At one end of its travel, a plotter's carriage is stopped when a wheel runs against the head of an M5 cap screw under a beam. The head is 8.5 mm in diameter and the slot it is screwed into has a 9 mm mouth, so something must carry the head. Design that piece. The datum is the screw's axis at the beam's flat underside.

- The beam is 20 mm wide, with the slot along its middle. Carriage plates run 12.5 mm to each side of the middle, and at the stop they end 9 mm short of the screw's axis.
- The screw is 8 mm long. Its nut fills the slot from 1.8 to 4.5 mm deep, and the slot's floor is 6 mm deep.
- The wheel is 24 mm in diameter. When it touches the screw head, its axle is 16 mm along the beam and 10 mm below the underside. It must touch nothing else.
- The stop takes 40 N along the beam.
- Needed: 300 a year.

This is a bridge over the slot, so a flat piece with one hole does the job. It is laser-cut from 5052 aluminium.

The screw sets the thickness. Its tip must pass the nut at 4.5 mm and stay off the floor at 6 mm, which allows 2 to 3.5 mm. At 3 mm the tip is 5 mm deep.

The wheel sets the length. At 3 mm below the beam its rim is √(12² − 7²) = 9.7 mm from its axle, or 6.3 mm from the screw's axis. The plate reaches 5.8 mm, so the wheel meets the screw head first with about 0.4 mm to spare.

Across the beam the plate is 20 mm wide. It rests on both sides of the slot. The carriage plates end 3.2 mm short of it, and run 2.5 mm further out. The hole is 5.5 mm, and the corners are rounded 1.5 mm.

The part in build123d (millimetres):

```python
"""Stop plate."""

from build123d import *

M5_FREE = 5.5
RAIL_W = 20
STOP_T = 3


def level(z):
    return Plane.XY.offset(z)


def outline(corners):
    """A face through corners (u, v) or (u, v, radius)."""
    points = [c[:2] for c in corners]
    turning = sum(a[0] * b[1] - a[1] * b[0] for a, b in zip(points, points[1:] + points[:1]))
    with BuildSketch() as shape:
        Polygon(*(points if turning > 0 else points[::-1]), align=None)
        for u, v, radius in (c for c in corners if len(c) == 3):
            fillet(shape.vertices().sort_by_distance((u, v, 0))[0], radius)
    return shape.sketch


def oblong(u0, u1, v0, v1, *radius):
    return outline([(u, v, *radius) for u, v in ((u0, v0), (u1, v0), (u1, v1), (u0, v1))])


def discs(spots, d):
    with BuildSketch() as shape:
        with Locations(*spots):
            Circle(d / 2)
    return shape.sketch


def prism(sketch, plane, start, stop, mode=Mode.ADD):
    """Extrudes a sketch from plane(start) to plane(stop)."""
    way = plane(stop).origin - plane(start).origin
    extrude(plane(start) * sketch, amount=way.length, dir=way.normalized(), mode=mode)


def cut(sketch, plane, start, stop):
    prism(sketch, plane, start, stop, Mode.SUBTRACT)


O = [(0, 0)]

with BuildPart() as plate:  # bridges the beam's slot and carries the stop screw's head
    prism(oblong(-RAIL_W / 2, RAIL_W / 2, -5.8, 5.8, 1.5), level, -STOP_T, 0)
    cut(discs(O, M5_FREE), level, -STOP_T, 0)

result = plate.part
```
